Water for a robot's mop runs along a shallow gutter, 124 x 2.4 mm, and drips through five holes onto the mop below; the joint round that gutter must not leak into the robot, where the electronics are. The gutter lies in the middle of a flat recess, 130.4 x 8.4 mm and 0.8 mm deep with 2 mm corners, and a plastic plate is screwed down flat over it by two screws 144 mm apart. The water is almost without pressure, and the plate comes off only for repair. Quantity: 30,000 a year.

With almost no pressure to hold, a soft seal is better than a firm one: it follows small unevenness and barely loads a plate held by only two screws. Closed-cell foam does that without soaking up water, and die cutting from sheet is the cheapest way to make a flat ring.

The sheet is 1.2 mm thick. The plate squeezes it to the recess's 0.8 mm, which is a third.

Outside it measures 130 x 8 mm, so it drops into the recess with 0.2 mm to spare all round, and the recess keeps it in place during assembly. The opening matches the gutter. That leaves a band 2.8 mm wide along the sides and 3 mm at the ends, narrow but still easy to cut and handle.

The model, in FreeCAD:

```python
"""Drip gasket. Closed-cell foam round the drip gutter, squeezed by a third."""

import FreeCAD as App
import Part
from FreeCAD import Vector

GUTTER, GASKET, GASKET_SEAT = (124, 2.4), (130, 8), 0.8


def block(w, d, z0, z1, r):
    """Rectangular pad or pocket, w x d at level z0, with corners of radius r."""
    box = Part.makeBox(w, d, z1 - z0, Vector(-w / 2, -d / 2, z0))
    corners = [e for e in box.Edges if e.BoundBox.ZLength > (z1 - z0) / 2]
    return box.makeFillet(r, corners)


part = block(*GASKET, 0, 1.5 * GASKET_SEAT, 2)
part = part.cut(block(*GUTTER, 0, 1.5 * GASKET_SEAT, 1))

result = part
Part.show(result)
```
